- One side of a drone's landing gear: a skid with two legs.
- Datum: craft's middle, y toward the tail; heights from the body's underside.
- The skid's axis runs along y, 275 mm below the body. The frame's plane leans out 29°.
- Two sockets, 16.1 mm bore. Their axes meet the body's underside at y = −255 and 192. In the frame's plane they run down and away from the middle, 39° from square to the skid. Each takes the leg from 15 to 44 mm along its axis.
- Two rubber sleeves, 44 mm long with a 15 mm bore, centred on the skid at y = −228 and 299; the skid must be straight there.
- Load: 427 N upward in a firm landing, centred on y = 0 and taken by the two sleeves.
- Washed daily; 600 a year.

One tube makes skid and both legs, so there are no joints to work loose. All bends lie in one plane. The tube is 6061, bent in the T4 temper and then aged to T6; annealed tube would stay soft.

It is 16 mm outside to suit sockets and sleeves, with a 2.5 mm wall. For sideways bending, the worst place is the front socket's mouth: 299/527 of the load, or 242 N, with a sideways lever of 136 mm gives 33 N m. Over 312 mm³ that is 105 MPa, well under the alloy's yield; a drop test must cover the bending along the craft too.

The legs meet the skid at a sharp 51°, so a bend uses up much of the skid. The front one has a 110 mm radius and leaves straight tube from y = −279. The rear one is 55 mm and keeps it straight to y = 331, past the rear sleeve's end at 321. At 110 mm the straight would stop at 216.

The model, in FreeCAD:

```python
"""Landing frame."""

import math
import FreeCAD as App
import Part
from FreeCAD import Vector

BODY_Z = 288
LEG_D, LEG_WALL, LEG_LEAN, LEG_RAKE = 16, 2.5, 29, 39
SKID_Z = 13
LEG_Y = (-255, 192)
LEG_BENDS = (110, 55)
LEG_RISE = (BODY_Z - SKID_Z) / math.cos(math.radians(LEG_LEAN))
LEG_SEAT = 15


def frame_corners():
    """The landing frame's centre line in its own plane: along the craft, and up the lean from the skid."""
    rake, rise = math.radians(LEG_RAKE), LEG_RISE - LEG_SEAT * math.cos(math.radians(LEG_RAKE))
    feet = [y + s * LEG_RISE * math.tan(rake) for y, s in zip(LEG_Y, (-1, 1))]
    return [Vector(feet[0] + rise * math.tan(rake), rise, 0), Vector(feet[0], 0, 0),
            Vector(feet[1], 0, 0), Vector(feet[1] - rise * math.tan(rake), rise, 0)]


def bent_path(corners, radii):
    """A wire through the corners, with an arc of the given radius at each inner one."""
    edges, start = [], corners[0]
    for before, corner, after, radius in zip(corners, corners[1:], corners[2:], radii):
        u = (before - corner).normalize()
        v = (after - corner).normalize()
        half = u.getAngle(v) / 2
        setback = radius / math.tan(half)
        arc_start, arc_end = corner + u * setback, corner + v * setback
        arc_mid = corner + (u + v).normalize() * (radius / math.sin(half) - radius)
        edges.append(Part.LineSegment(start, arc_start).toShape())
        edges.append(Part.Arc(arc_start, arc_mid, arc_end).toShape())
        start = arc_end
    edges.append(Part.LineSegment(start, corners[-1]).toShape())
    return Part.Wire(edges)


def sweep_round(path, start, direction, radius):
    """A solid round bar along the path."""
    profile = Part.Wire([Part.Circle(start, direction, radius).toShape()])
    return path.makePipeShell([profile], True, False)


corners = frame_corners()
path = bent_path(corners, LEG_BENDS)
direction = corners[1] - corners[0]
outer = sweep_round(path, corners[0], direction, LEG_D / 2)
inner = sweep_round(path, corners[0], direction, LEG_D / 2 - LEG_WALL)
frame = outer.cut(inner)

result = frame
Part.show(result)
```
